Closes the rear of a servo motor and carries the bearing that locates its rotor.
- Datum: the joint with the housing, z rearward. The housing is a notched 150 mm square with arms 95 mm wide, bored 120 H6, with eight M6 threads at (41.3, 59.7) and its mirror images and a 4 mm dowel at (-46, -46).
- Bearing 25 x 52 x 15 mm from z = 0, with a 0.2 mm shim behind it. Loads: 240 N across, up to 380 N rearward.
- In front of it: a 4 mm retainer, 83.9 mm round, then a brake magnet of 83.95 mm to be centred; four M4 screws on 71 mm at 45°, put in from behind.
- Behind: a cover bored 86 mm, sealed, held by three M4 on 106 mm at -7°, 113° and 233°. It must come off again.
- An encoder's flat spring arm on two M3 on 77 mm at 22.5° and 202.5°, at z = 20 mm; it flexes along the axis.
- In the side of one arm, at (68, 47.5) and z = 7.5 mm, facing +y: a blind hole, closed by an expander plug of 6 x 3.2 mm.
- IP65; 2,000 a year.

Almost every surface is a seat, so I mill the piece from 6061-T6 plate and turn both sides; a casting would still need all that cutting. The cross follows the housing and is 15 mm thick; its corners are bevelled 2 mm where the housing's are bevelled 12 mm, so they stand out 7 mm past it, and it leaves out the 6 mm deep panels in two of the housing's sides.

A 120 h6 spigot, 6 mm long with an O-ring groove, centres it. Inside the spigot an 84 mm seat takes the retainer and the first 2 mm of the magnet, so brake and bearing share one axis. The bearing seat is 52.01 mm and 15.2 mm deep, which is the ring and its shim. It ends at a lip 3.8 mm thick with a 46 mm bore, which takes the rearward load on the outer ring only.

At the back a register of 85.95 mm, 5 mm high, carries the cover and its O-ring. The brake screws' heads sink 5 mm into it. A recess 1 mm deep and 71 mm wide lets the spring arm flex. Two slots, 2 mm deep, take a blade under the cover's rim, since the O-ring holds it fast.

The part in build123d (millimetres):

```python
"""Rear shield."""

import math
from build123d import *

FRAME = 150
HALF = FRAME / 2
LEAD_IN = 0.5
PITCH = {2.5: 0.45, 3: 0.5, 4: 0.7, 5: 0.8, 6: 1, 8: 1.25}  # ISO 261 coarse threads
CLEAR = {2.5: 2.9, 3: 3.4, 4: 4.5, 5: 5.5, 6: 6.6}  # ISO 273 medium clearance holes
DRILL_POINT, JIG_POINT = 140, 118
TIE_AT = (41.3, 59.7)  # eight screws at each end of the housing
TIE = 6
SPIGOT_D, SPIGOT_H = 120, 6  # a close sliding fit, which centres the rotor
SPIGOT_GROOVE = (116.9, 1.6, 2.65)  # root diameter, distance from the shoulder, width
SEAT_PLAY = 0.01
DOWEL_L = 12
DOWEL_SLIP = 4.1
REAR_DOWEL = (-46, -46)
BLIND_AT = (30.5, 68)
PLUG_D = 6
PLUG_SUNK = 0.3
PLUG_L = 3.2
PLUG_PILOT_D, PLUG_PILOT_DEPTH = 5, 6  # takes the reamer's chips, and leaves a shoulder that the plug is set against
NOTCH = 47.5
NOTCH_R = 10
SHIELD_T, SHIELD_BEVEL = 15, 2
REGISTER_D, REGISTER_H = 85.95, 5  # centres the encoder housing
REGISTER_GROOVE = (83.5, 1.4, 2)
PRY_W, PRY_L, PRY_DEPTH, PRY_CIRCLE, PRY_START = 8, 18, 2, 106, 160  # two slots that take a blade under the encoder housing's rim
SHOULDER_D, FLEX_ROOM_D, FLEX_ROOM_DEPTH = 46, 71, 1
BEARING_SHIM = (42, 52, 0.2)  # DIN 988, picked so that the retainer nips the outer ring
REAR_BEARING = (25, 52, 15)  # 6205
BRAKE_SEAT_D = 84
BRAKE_CIRCLE = 71
BRAKE_SCREW = 4
BRAKE_SINK_D, BRAKE_SINK_DEPTH = 8, 5
ARM_OUTER_CIRCLE = 77
ARM_TURN = 22.5
COVER_LEAN = 27  # degrees that the cover and its screws are turned, clockwise as seen from the rear
EAR_CIRCLE = 106
EAR_START = 20
HIGH = (Align.CENTER, Align.CENTER, Align.MAX)
CUT = Mode.SUBTRACT


def polar(radius, angle):
    return radius * math.cos(math.radians(angle)), radius * math.sin(math.radians(angle))


def circle_of(diameter, count, start=0):
    return [polar(diameter / 2, start + 360 * k / count) for k in range(count)]


def turn(point, angle):
    c, s = polar(1, angle)
    return point[0] * c - point[1] * s, point[0] * s + point[1] * c


def eightfold(point):
    """A point and its mirror image in the diagonal, in each of the four corners."""
    return [turn(p, a) for a in range(0, 360, 90) for p in (point[::-1], point)]


def down(z, places):
    """Where holes enter a face that looks toward +z."""
    return [Location((x, y, z)) for x, y in places]


def up(z, places):
    """Where holes enter a face that looks toward -z."""
    return [Location((x, y, z), (180, 0, 0)) for x, y in places]


def outline(corners, plane=Plane.XY):
    """A flat face through corners (u, v), or (u, v, radius) where they are rounded."""
    with BuildSketch(plane) as flat:
        with BuildLine():
            Polyline(*[c[:2] for c in corners], close=True)
        make_face()
        for u, v, radius in (c for c in corners if len(c) == 3):
            fillet(flat.vertices().sort_by_distance((u, v, 0))[0], radius)
    return flat.sketch


def section(corners):
    """Half the section (diameter, z) of a round piece, to revolve about Z."""
    return outline([(d / 2, *rest) for d, *rest in corners], Plane.XZ)


def point_of(d, angle=DRILL_POINT):
    return d / 2 / math.tan(math.radians(angle / 2))


def tap_drill(d):
    return round(d - PITCH[d] + 0.01, 1)


def drill_depth(d, depth):
    return depth + 2 * PITCH[d]


def drilled(d, depth, angle=DRILL_POINT):
    """A blind hole from z = 0 downward, with the drill's point."""
    with BuildPart() as hole:
        revolve(section([(0, 0), (d, 0), (d, -depth), (0, -depth - point_of(d, angle))]), Axis.Z)
    return hole.part


def tapped(d, depth):
    """A blind thread from z = 0 downward, and the tap drill's hole under it."""
    with BuildPart() as hole:
        add(drilled(tap_drill(d), drill_depth(d, depth)))
        Cylinder(d / 2, depth, align=HIGH)
    return hole.part


def plug_seat():
    """A blind, stepped hole for an expander plug."""
    with BuildPart() as hole:
        add(drilled(PLUG_PILOT_D, PLUG_PILOT_DEPTH, JIG_POINT))
        add(drilled(PLUG_D, PLUG_L + PLUG_SUNK, JIG_POINT))
    return hole.part


TIES = eightfold(TIE_AT)
SHIELD_PLUG_SEATS = [Plane((BLIND_AT[1], NOTCH, SHIELD_T / 2), z_dir=(0, 1, 0))]


def cross(bevel, *radius):
    """The corners of the notched square that housing and rear shield share."""
    quarter = [(HALF, NOTCH - bevel, *radius), (HALF - bevel, NOTCH, *radius), (NOTCH, NOTCH, NOTCH_R), (NOTCH, HALF - bevel, *radius), (NOTCH - bevel, HALF, *radius)]
    return [[(*turn(c, a), *c[2:]) for c in quarter] for a in range(0, 360, 90)]


def spigot(diameter, z, way):
    """Corners of a spigot with its O-ring groove, from the shoulder at z outward."""
    root, start, width = SPIGOT_GROOVE
    steps = [(diameter, 0), (diameter, start), (root, start), (root, start + width), (diameter, start + width), (diameter, SPIGOT_H - LEAD_IN), (diameter - 2 * LEAD_IN, SPIGOT_H)]
    return [(d, z + way * h) for d, h in steps]


SHIELD_CORNERS = [c for quarter in cross(SHIELD_BEVEL) for c in quarter]
BRAKE_HOLES = circle_of(BRAKE_CIRCLE, 4, 45)
ARM_HOLES = circle_of(ARM_OUTER_CIRCLE, 2, ARM_TURN)
EARS = circle_of(EAR_CIRCLE, 3, EAR_START)
EAR_HOLES = [turn(p, -COVER_LEAN) for p in EARS]
SHIELD_END = SHIELD_T + REGISTER_H
SHIELD_THREAD_DEPTH = 8


def register():
    root, start, width = REGISTER_GROOVE
    steps = [(REGISTER_D, 0), (REGISTER_D, start), (root, start), (root, start + width), (REGISTER_D, start + width), (REGISTER_D, REGISTER_H - LEAD_IN), (REGISTER_D - 2 * LEAD_IN, REGISTER_H)]
    return [(d, SHIELD_T + h) for d, h in steps]


def pry_slots():
    with BuildSketch(Plane.XY.offset(SHIELD_T)) as slots:
        with PolarLocations(PRY_CIRCLE / 2, 2, PRY_START):
            SlotOverall(PRY_L, PRY_W)
    return slots.sketch


seat, depth, c = REAR_BEARING[1] + SEAT_PLAY, REAR_BEARING[2] + BEARING_SHIM[2], LEAD_IN
with BuildPart() as shield:
    extrude(outline(SHIELD_CORNERS), SHIELD_T, dir=(0, 0, 1))
    revolve(section([(0, 0), *spigot(SPIGOT_D, 0, -1), (0, -SPIGOT_H)]), Axis.Z)
    revolve(section([(0, SHIELD_T), *register(), (0, SHIELD_END)]), Axis.Z)
    # seats of brake and bearing, and room for the torque arm to flex
    revolve(section([(0, -SPIGOT_H), (BRAKE_SEAT_D + 2 * c, -SPIGOT_H), (BRAKE_SEAT_D, c - SPIGOT_H), (BRAKE_SEAT_D, 0), (seat + 2 * c, 0),
                     (seat, c), (seat, depth), (SHOULDER_D, depth), (SHOULDER_D, SHIELD_END - FLEX_ROOM_DEPTH),
                     (FLEX_ROOM_D, SHIELD_END - FLEX_ROOM_DEPTH), (FLEX_ROOM_D, SHIELD_END), (0, SHIELD_END)]), Axis.Z, mode=CUT)
    with Locations(down(SHIELD_T, TIES)):
        Hole(CLEAR[TIE] / 2, SHIELD_T)
    with Locations(down(SHIELD_END, BRAKE_HOLES)):
        CounterBoreHole(CLEAR[BRAKE_SCREW] / 2, BRAKE_SINK_D / 2, BRAKE_SINK_DEPTH, SHIELD_END)
    with Locations(down(SHIELD_T, EAR_HOLES)):
        add(tapped(4, SHIELD_THREAD_DEPTH), mode=CUT)
    extrude(pry_slots(), -PRY_DEPTH, mode=CUT)
    with Locations(down(SHIELD_END, ARM_HOLES)):
        add(tapped(3, SHIELD_THREAD_DEPTH), mode=CUT)
    with Locations(up(0, [REAR_DOWEL])):
        add(drilled(DOWEL_SLIP, DOWEL_L / 2), mode=CUT)
    with Locations(SHIELD_PLUG_SEATS):
        add(plug_seat(), mode=CUT)

result = shield.part
```
